- Four a year, one for each driven wheel of a 49 kg robot.
- Job: carry the rubber tread and pass the axle's torque to it.
- Datum: the wheel's middle plane, on the axle.
- Tread: 76.2 mm outside, 25 mm wide, 66 mm bore, with an inner groove 69 mm in diameter and 6 mm wide at the middle. It is stretched on.
- Axle: hex, 12.65 mm across flats. The hub must slide on and off by hand.
- On one side a bevel gear's back lies 13 mm from the datum. On the other, a 14 mm shim on the bearing's inner ring lies at 23.4 mm. The hub fills the space between them.
- Loads: 6.6 N m at peak; up to 240 N down, and as much sideways when the wheel scrubs on carpet.

All the main faces are round about one axis, so the hub is turned from 6061-T6, then broached and milled.

The rim is 66 mm in diameter and 25 mm wide, as the tread. A rib of 69 x 6 mm fills the tread's groove. It takes the sideways scrub by its flank: 240 N over about 318 mm² is 0.75 MPa, so the tread doesn't rely on glue alone.

A short 22 mm boss meets the bevel at 13 mm, and a 20 mm boss runs out to the shim at 23.4 mm. Together they set the wheel's place along the axle without loose spacers.

The hex bore is 12.75 mm, 0.1 mm over the axle, so the hub slides. Six 16 mm holes on a 42 mm circle lighten the web. They leave 4 mm of rim and 5 mm between holes.

The part in FreeCAD (millimetres):

```python
"""Wheel hub."""

import math
import FreeCAD as App
import Part
from FreeCAD import Vector

HEX_BORE = 12.75
LEAD_IN = 0.4  # chamfer of seats and spigots
SMALL_FLANGE_B = 1.1


def polar(r, degrees, z=0):
    return Vector(r * math.cos(math.radians(degrees)), r * math.sin(math.radians(degrees)), z)


WHEEL_B = 25
RIM_D = 66
STEP = 0.5
FORK_Y = 25
RIB_D, RIB_B = 69, 6  # the tread is stretched over this rib, which takes the sideways scrub
AXLE_HALF = FORK_Y - SMALL_FLANGE_B - STEP
BEVEL_BACK = 13


def section(*points):
    """Half of a round piece, from points (radius, z)."""
    corners = [Vector(r, 0, z) for r, z in points]
    return Part.Face(Part.makePolygon(corners + corners[:1]))


def holes(points, d):
    """Cutters for holes right through, along Z."""
    return [Part.makeCylinder(d / 2, 100, p - Vector(0, 0, 50)) for p in points]


def hex_bore(flats=HEX_BORE):
    r = flats / 2 / math.cos(math.radians(30))
    corners = [polar(r, 60 * k, -50) for k in range(6)]
    hexagon = Part.Face(Part.makePolygon(corners + corners[:1]))
    return hexagon.extrude(Vector(0, 0, 100))


half, rim, c = WHEEL_B / 2, RIM_D / 2, LEAD_IN
hub = section((0, -BEVEL_BACK), (11, -BEVEL_BACK), (11, -half), (rim - c, -half), (rim, c - half), (rim, half - c), (rim - c, half), (10, half), (10, AXLE_HALF - c), (10 - c, AXLE_HALF), (0, AXLE_HALF)).revolve(Vector(0, 0, 0), Vector(0, 0, 1), 360)
hub = hub.fuse(Part.makeCylinder(RIB_D / 2, RIB_B, Vector(0, 0, -RIB_B / 2))).removeSplitter()
hub = hub.cut(hex_bore())
hub = hub.cut(holes([polar(21, 60 * k) for k in range(6)], 16))

result = hub
Part.show(result)
```
